- Presses an exoskeleton's assisting force on the client's left thigh, from the outer side round to the front. A strap closes the rest.
- Datum: centre of the load cell's inner face, on the outer side of the thigh.
- Load cell: 40 mm wide, 72 mm high, M5 threads 15 mm above and below centre. It touches the cuff only over the middle 40 mm of its height. All force must pass through it.
- The strap's line slopes 12° down towards the front.
- Strap: 50 mm wide, 2 mm thick, sewn round the front end, passed through the rear end and fastened back on itself.
- Force: 211 N lasting and 460 N peak, fore and aft, acting about 70 mm inboard of the cell.
- Worn over clothes, indoors, against the body.
- Five a year.

With five a year there is no case for a pressing tool, so the curve is made of five folds in one laser-cut strip. The sheet is 5052-H32, 5 mm thick. The folds are all under 31°, so it takes a 5 mm inside radius.

The force bends the strip just in front of the load cell, so it is tallest there, 80 mm. The modulus is 80 × 5² / 6 = 333 mm³, and 460 N at 70 mm gives 97 MPa. Through the two screw holes only 69 mm of height is left, which makes it 112 MPa. Yield is typically 193, but the sheet is guaranteed only to about 160 (ASTM B209). At 4 mm it would be 151 MPa, and 175 through the holes, so the cuff might stay bent at the peak force. At 3 mm it would be 268 MPa and would stay bent. Local peaks beside the load cell, which backs only half of the strip's height, may come close to yield even at 5 mm, so a load test must confirm it.

Towards the front the height tapers to 62 mm. Each end has a 52 × 6 mm slot behind a 7 mm bar that the strap turns round.

The two screw holes are set 12° off the strip's own line, so the cuff slopes while the load cell stays upright. Through 5 mm of sheet the screws have to be M5 × 12, to reach 7 mm into the load cell, which is 8 mm thick.

The laser leaves square edges, which would press into the thigh and chafe the strap in its slots, so all edges but those of the screw holes are rounded to 1 mm before folding. The screw holes are only deburred, to keep the full seat under the 9.5 mm heads. Even low domed M5 heads stand 2.75 mm proud inside. Once the cuff is screwed on, a 6 mm lining of firm foam is therefore glued over its inner face and the screw heads, clear of the slots.

The part in build123d (millimetres):

```python
"""Left thigh cuff.

The origin is not the load cell but the middle of the strip's rear edge, on its outer face. There x runs forward along the strip,
y up across it, and z towards the thigh. CUFF_PLAN is seen from above and measured from the load cell: x outward, y to the rear.
Not drawn: all edges but those of the screw holes are rounded to 1 mm before folding, and a foam lining is glued inside.
"""

import math
from build123d import *

CLEAR = {3: 3.4, 4: 4.5, 5: 5.5, 6: 6.6, 8: 9}  # ISO 273, medium
CELL_MIDDLE = 15
CUFF_T, CUFF_R, CUFF_TILT = 5, 5, 12
CUFF_EAR, CUFF_REAR, CUFF_FRONT, CUFF_TIP = (-15, 62), 34, -90, -92  # its rear end is bent in, and stands as a round ear over the strap
CUFF_PLAN = [(*CUFF_EAR, 0), (-CUFF_T - CUFF_R, CUFF_REAR, -CUFF_R), (-CUFF_T - CUFF_R, -26, -CUFF_R), (-22, -56, -CUFF_R), (-45, -78, -CUFF_R),
             (-64, CUFF_FRONT + CUFF_T / 2 + CUFF_R, -CUFF_R), (CUFF_TIP, CUFF_FRONT, 0)]
CUFF_ROOT_H, CUFF_END_H, CUFF_EAR_H, CUFF_TAPER = 80, 62, 70, (20, 40, 108, 153)
END_BAR, END_SLOT = 7, 6  # at each end: the bar that the strap turns round, and the slot behind it
THIGH_BELT_W = 50


def sin(degrees):
    return math.sin(math.radians(degrees))


def cos(degrees):
    return math.cos(math.radians(degrees))


def k_factor(t, r):
    return 0.38 if r <= t else 0.43 if r <= 3 * t else 0.5


def allowance(t, fold):
    _, _, angle, r = fold
    return math.radians(abs(angle)) * (r + k_factor(t, r) * t)


def fold_centre(t, fold):
    return Vector(0, 0, t + fold[3] if fold[2] > 0 else -fold[3])


def through_fold(t, fold, part=1):
    """How the strip's underside has moved and turned, a part of the way through a fold."""
    _, slant, angle, _ = fold
    line, centre = Vector(sin(slant), cos(slant)), fold_centre(t, fold)
    drift = line * (allowance(t, fold) * part * sin(slant) / cos(slant))
    return Pos(centre) * Location((0, 0, 0), -line, angle * part) * Pos(drift - centre)


def fold_zones(t, folds):
    """For each fold: where it starts and ends along the flat strip, and the place at which it starts."""
    zones, end, frame = [], 0, Location()
    for fold in folds:
        start, frame = end + fold[0], frame * Pos(fold[0], 0, 0)
        end = start + allowance(t, fold) / cos(fold[1])
        zones.append((start, end, frame))
        frame *= through_fold(t, fold)
    return zones


def flat_length(t, folds, tail):
    return fold_zones(t, folds)[-1][1] + tail


def fold_up(blank, t, folds):
    """Adds a blank that runs along x, folded. Its first flat stays where it is."""
    box = blank.bounding_box()

    def across(x, slant):
        return [Vector(x + y * sin(slant) / cos(slant), y) for y in (box.min.Y - 1, box.max.Y + 1)]

    def add_flat(first, last, place):
        if max((b - a).X for a, b in zip(first, last)) > 0.01:
            with BuildSketch() as flat:
                add(blank)
                Polygon(*[(p.X, p.Y) for p in (first[0], last[0], last[1], first[1])], align=None, mode=Mode.INTERSECT)
            extrude(place * flat.sketch, t)

    def edges_at(x, slant):
        ends = [Vector(v) for v in blank.intersect(Edge.make_line(*across(x, slant))).vertices()]
        return [pick(ends, key=lambda p: p.Y) - Vector(x, 0) for pick in (min, max)]

    def section(a, b):
        return Face(Wire.make_polygon([a, b, b + Vector(0, 0, t), a + Vector(0, 0, t)]))

    line, place = across(0, 0), Location()
    for fold, (start, end, frame) in zip(folds, fold_zones(t, folds)):
        _, slant, angle, _ = fold
        add_flat(line, across(start, slant), place)
        first, last = edges_at(start + 0.0001, slant), edges_at(end - 0.0001, slant)
        if slant == 0 and all((a - b).length < 0.001 for a, b in zip(first, last)):
            axis = Axis(fold_centre(t, fold), (0, -angle, 0))
            revolve(frame * section(*first), axis.located(frame), abs(angle))
        else:
            steps = 2 + abs(round(angle / 15))
            loft([frame * through_fold(t, fold, n / steps) * section(*[a + (b - a) * (n / steps) for a, b in zip(first, last)])
                  for n in range(steps + 1)])
        line, place = across(end, slant), frame * through_fold(t, fold) * Pos(-end, 0, 0)
    add_flat(line, across(box.max.X, 0), place)


def wrap(t, plan):
    """An upright strip led round circles (x, y, inner radius; + turns left). It ends where it touches the first and the last.
    Gives the place of its first flat, its folds and its whole flat length."""
    radii = [math.copysign(abs(r) + t / 2, r) if r else 0 for _, _, r in plan]
    runs, headings = [], []
    for (x0, y0, _), (x1, y1, _), r0, r1 in zip(plan, plan[1:], radii, radii[1:]):
        runs.append(math.sqrt((x1 - x0) ** 2 + (y1 - y0) ** 2 - (r1 - r0) ** 2))
        headings.append(math.degrees(math.atan2(y1 - y0, x1 - x0) - math.atan2(r1 - r0, runs[-1])))
    folds = [(run, 0, -((after - before) % math.copysign(360, r)), abs(r))
             for run, before, after, (_, _, r) in zip(runs, headings, headings[1:], plan[1:])]
    start = Pos(*plan[0][:2]) * Rot(0, 0, headings[0]) * Pos(0, -radii[0]) * Rot(90, 0, 0) * Pos(0, 0, -t / 2)
    return start, folds, flat_length(t, folds, runs[-1])


CUFF_START, CUFF_FOLDS, CUFF_L = wrap(CUFF_T, CUFF_PLAN)


def end_slots(length, strap):
    with Locations((END_BAR + END_SLOT / 2, 0), (length - END_BAR - END_SLOT / 2, 0)):
        RectangleRounded(END_SLOT, strap + 2, 1, mode=Mode.SUBTRACT)


def cuff_blank():
    edge = list(zip((0, *CUFF_TAPER, CUFF_L), (CUFF_EAR_H, CUFF_EAR_H, CUFF_ROOT_H, CUFF_ROOT_H, CUFF_END_H, CUFF_END_H)))
    cell = fold_zones(CUFF_T, CUFF_FOLDS)[0][1] + CUFF_REAR
    with BuildSketch() as blank:
        Polygon(*[(x, -h / 2) for x, h in edge], *[(x, h / 2) for x, h in reversed(edge)], align=None)
        fillet(blank.vertices(), 8)
        end_slots(CUFF_L, THIGH_BELT_W)
        with Locations(*[(cell - y * sin(CUFF_TILT), y * cos(CUFF_TILT)) for y in (-CELL_MIDDLE, CELL_MIDDLE)]):
            Circle(CLEAR[5] / 2, mode=Mode.SUBTRACT)
    return blank.sketch


blank = cuff_blank()
t = CUFF_T
folds = CUFF_FOLDS

with BuildPart() as piece:
    fold_up(blank, t, folds)

result = piece.part
```
